A sheet-metal air cabinet stands on the lower rail of a machine frame, and its upper part needs a tie to the corner post behind it.

- The cabinet's back wall and the post's side face are at right angles. Take the line where their planes cross as the datum.
- The cabinet has two M4 clinch nuts 25 mm from that line, one 50 mm above the other.
- The post has two M4 threads 87 mm from the line, at the same two heights. The post itself begins 62 mm from it.
- Plugs are pushed into the cabinet's side with up to 50 N, square to the post's side face. The tie should give less than 1 mm.
- Welded frame and folded cabinet may together be out by 0.7 mm.

Ten are needed each year.

Two faces at right angles and four screws call for a piece of angle. I saw it from 6061 angle, 4 mm thick: one leg 100 mm long for the post, one 40 mm long for the cabinet, and 70 mm high to take screws 50 mm apart.

The long leg crosses 62 mm of open space. A push of 50 N at its end pulls it away from the post, so the lever runs to the screws: 50 x 87 / 157 = 28 N/mm² at the holes. The end moves by about 0.4 mm, so it needs no gusset.

All four holes are 5.5 mm for M4 screws. That leaves 0.75 mm each way, which takes up the errors of frame and cabinet, so the stay pulls neither out of shape. The holes are drilled in a jig. Tumbling takes off the saw's burrs.

CAD program (build123d, mm):

```python
"""Cabinet stay."""

from build123d import *

CLEARANCE = {2.5: 2.9, 3: 3.4, 4: 4.5, 5: 5.5, 6: 6.6, 8: 9, 10: 11}
TUBE = 50
FRAME_W, FRAME_D, FRAME_X, FRAME_Y = 860, 650, 7, -70
RIGHT = FRAME_X + FRAME_W / 2
FRONT, BACK = FRAME_Y - FRAME_D / 2, FRAME_Y + FRAME_D / 2
POST_Y = (FRONT + TUBE / 2, BACK - TUBE / 2)
POST_GRID = [-93 + 50 * k for k in range(15)]
CABINET_Y = -7
CABINET_D = 300
ANGLE_T = 4
STAY_ANGLE = (100, 40, 70)
STAY_SCREW_Z, STAY_SCREW_X = POST_GRID[4:6], RIGHT - TUBE - 25
CUT = Mode.SUBTRACT
UP, DOWN, TO_LEFT, TO_RIGHT, TO_FRONT, TO_BACK = (0, 0, 1), (0, 0, -1), (-1, 0, 0), (1, 0, 0), (0, -1, 0), (0, 1, 0)
TURNS = {UP: Rot(0, 0, 0), DOWN: Rot(180, 0, 0), TO_LEFT: Rot(0, -90, 0), TO_RIGHT: Rot(0, 90, 0), TO_FRONT: Rot(90, 0, 0), TO_BACK: Rot(-90, 0, 0)}


def facing(way, level, spots):
    """Places on a face that looks along way and lies at level; spots hold the other two coordinates."""
    k = [abs(v) for v in way].index(1)
    return [Pos(*spot[:k], level, *spot[k:]) * TURNS[way] for spot in spots]


def on_face(way, level, spots):
    return Locations(*facing(way, level, spots))


def rod(d, z0, z1, mode=Mode.ADD):
    with Locations((0, 0, (z0 + z1) / 2)):
        Cylinder(d / 2, z1 - z0, mode=mode)


def prism(plane, corners, start, end, r=0, mode=Mode.ADD):
    with BuildSketch(plane.offset(start)) as outline:
        Polygon(*corners, align=None)
        if r:
            fillet(outline.vertices(), r)
    extrude(outline.sketch, amount=end - start, dir=plane.z_dir, mode=mode)


def drilled(d, depth):
    rod(d, -depth, 0, CUT)


def pair(half):
    return -half, half


CABINET_BACK, STAY_Z = CABINET_Y + CABINET_D / 2, sum(STAY_SCREW_Z) / 2


def angle(w, h, length, *rows):
    """Sawn angle with its corner on the z axis and rows of holes: (face, diameter, spots)."""
    with BuildPart() as piece:
        prism(Plane.XY, [(0, 0), (w, 0), (w, ANGLE_T), (ANGLE_T, ANGLE_T), (ANGLE_T, h), (0, h)], *pair(length / 2))
        for way, d, spots in rows:
            with on_face(way, 0, spots):
                drilled(d, ANGLE_T)
    return piece.part


heights = [z - STAY_Z for z in STAY_SCREW_Z]

result = angle(*STAY_ANGLE, (TO_LEFT, CLEARANCE[5], [(RIGHT - TUBE - STAY_SCREW_X, z) for z in heights]), (TO_FRONT, CLEARANCE[5], [(POST_Y[1] - CABINET_BACK, z) for z in heights]))
```
